Two folding arms of a toy quadcopter, left and right, must click into place open and folded. One part serves both. Datum in mm: on the hull's floor, midway between two pegs.
- Pegs: 1.68 diameter, 2.2 high, at (0, ±7).
- Arm pivots: (-10.6, ±16.5). The round arm roots have a radius of 4.1 and start 0.4 above the floor. Their V notches end at 2.2, are 0.6 deep with 40° flanks, and face the part squarely in both positions. Above the notches the roots are cut back, clear of the part.
- Side walls stand at y ±12.2, open toward the arms from x -14.6 to -7.8.
- Posts from the other half of the hull end 2.45 above the floor at (0, ±11.5).
- The arms, set open so that a notch faces each nose, come down past the part as the hull closes.
- Rotor torque on an arm reaches 2.8 mN m. Hold at least 15 mN m after long storage; release below 50 when new.
- 100,000 a year.

The part stays pressed for years and must still push, so I choose acetal, moulded in one piece: a 3.8 mm wide bar with a finger at each end. Six-sided holes, 1.6 mm across flats, crush onto the pegs and need no fastener.

Each finger is 2.3 mm high and runs 8.7 mm from bar to nose, tapering from 2.2 to 1.2 mm so that the strain spreads along it. The nose has a radius of 0.8 mm and is moulded 0.35 mm too far out, which preloads it in the notch. On the plain root it is pushed back 0.85 mm. At an estimated 9 N/mm that is 7.7 N, and 6 x 7.7 x 8.7/(2.3 x 2.2²) = 36 MPa at the finger's root.

I expect 25 to 40 mN m new and a little over 18 after relaxation, to be tested. The nose's top 0.6 mm is tapered to slip past the arm.

CAD program (build123d, mm):

```python
"""Detent spring. Two fingers on a bar, drawn free: each nose is pressed back by its notch in an arm root. Origin: under the bar's middle"""

import math
from build123d import *

DRAFT = 1  # degrees, where a block names no other; all blocks of this part are drawn straight
HINGE_X, HINGE_Y = 20.5, 16.5
ROOT_R = 4.1
DETENT_R = 0.8
DETENT_DEEP = 0.5
DETENT_PRELOAD = 0.35
SPRING_X, SPRING_Y, SPRING_BAR, SPRING_H = 31.1, 11.9, 3.8, 2.3  # detent springs
FINGER_ROOT, FINGER_TIP = 2.2, 1.2  # tapered for even strain, about 1.3 % at most
SPRING_PEG_Y = 7
SPRING_PEG_D = 1.6


def tan(degrees):
    return math.tan(math.radians(degrees))


def polar(r, degrees, about=(0, 0)):
    return about[0] + r * math.cos(math.radians(degrees)), about[1] + r * math.sin(math.radians(degrees))


def flipped(points):
    return [(p[0], -p[1], *p[2:]) for p in points]


def both(half):
    """A whole outline from its right half."""
    return [*half, *flipped(half)[::-1]]


def pair(points):
    """An outline or a list of places, and its mirror image."""
    return points, flipped(points)


def rect(x0, x1, y0, y1, r=0):
    return [(x0, y0, r), (x1, y0, r), (x1, y1, r), (x0, y1, r)]


def plan(points, z=0, inset=0):
    """Sketch of an outline with rounded corners at height z, drawn in by inset."""
    if sum(a[0] * b[1] - b[0] * a[1] for a, b in zip(points, points[1:] + points[:1])) < 0:
        points = points[::-1]
    corners = []
    for before, here, after in zip(points[-1:] + points[:-1], points, points[1:] + points[:1]):
        p = Vector(here[0], here[1], z)
        u, v = (p - Vector(before[0], before[1], z)).normalized(), (Vector(after[0], after[1], z) - p).normalized()
        inward = Vector(-u.Y - v.Y, u.X + v.X) / (1 + u.dot(v))
        p += inward * inset
        side = math.copysign(1, u.cross(v).Z)
        if len(here) > 2 and here[2]:
            r = max(here[2] - side * inset, 0.2)
            reach, centre = r * abs(u.cross(v).Z) / (1 + u.dot(v)), p + inward * (side * r)
            corners.append((p - u * reach, centre + (p - centre).normalized() * r, p + v * reach))
        else:
            corners.append((p,))
    edges = []
    for a, b in zip(corners, corners[1:] + corners[:1]):
        if len(a) == 3:
            edges.append(Edge.make_three_point_arc(*a))
        edges.append(Edge.make_line(a[-1], b[0]))
    return Face(Wire(edges))


def drafted(points, z0, z1, inset=0, draft=DRAFT, parting=None):
    """The two sketches of a drafted block, which has the outline's size at the parting (z0 if none is named)."""
    parting = z0 if parting is None else parting
    return [plan(points, z, inset + abs(z - parting) * tan(draft)) for z in (z0, z1)]


def block(points, z0, z1, inset=0, draft=DRAFT, parting=None, mode=Mode.ADD):
    """Feature: a drafted block. A negative draft widens it from z0, for ribs and pockets sized at their tip."""
    loft(drafted(points, z0, z1, inset, draft, parting), ruled=True, mode=mode)


def turned(points, at=(0, 0), mode=Mode.ADD):
    """Feature: a profile (r, z) revolved about an upright axis."""
    revolve(Plane((*at, 0), (1, 0, 0), (0, -1, 0)) * plan(points), Axis((*at, 0), (0, 0, 1)), mode=mode)


def sockets(places, z0, z1, d):
    """Feature: six-sided sockets, d across the flats, which a peg crushes along six lines"""
    for at in places:
        block([polar(d / math.sqrt(3), 60 * k, at) for k in range(6)], z0, z1, draft=0, mode=Mode.SUBTRACT)


tip, nose_y = HINGE_X - SPRING_X, HINGE_Y - ROOT_R + DETENT_DEEP - DETENT_R + DETENT_PRELOAD
with BuildPart() as spring:
    block(both([(-SPRING_BAR / 2, SPRING_Y - FINGER_ROOT, 0.8), (tip - 1, SPRING_Y - FINGER_TIP), (tip - 1, SPRING_Y), (SPRING_BAR / 2, SPRING_Y, 0.8)]), 0, SPRING_H, draft=0)
    for at in both([(tip, nose_y)]):  # the lead-in lets the nose past the arm as the hull closes
        turned([(0, 0), (DETENT_R, 0), (DETENT_R, SPRING_H - 0.6), (DETENT_R - 0.5, SPRING_H), (0, SPRING_H)], at)
    for outline in pair(rect(tip - DETENT_R + 0.05, tip + DETENT_R - 0.05, SPRING_Y - 0.5, nose_y - 0.05)):
        block(outline, 0, SPRING_H - 0.6, draft=0)
    sockets(both([(0, SPRING_PEG_Y)]), 0, SPRING_H, SPRING_PEG_D)

result = spring.part
```
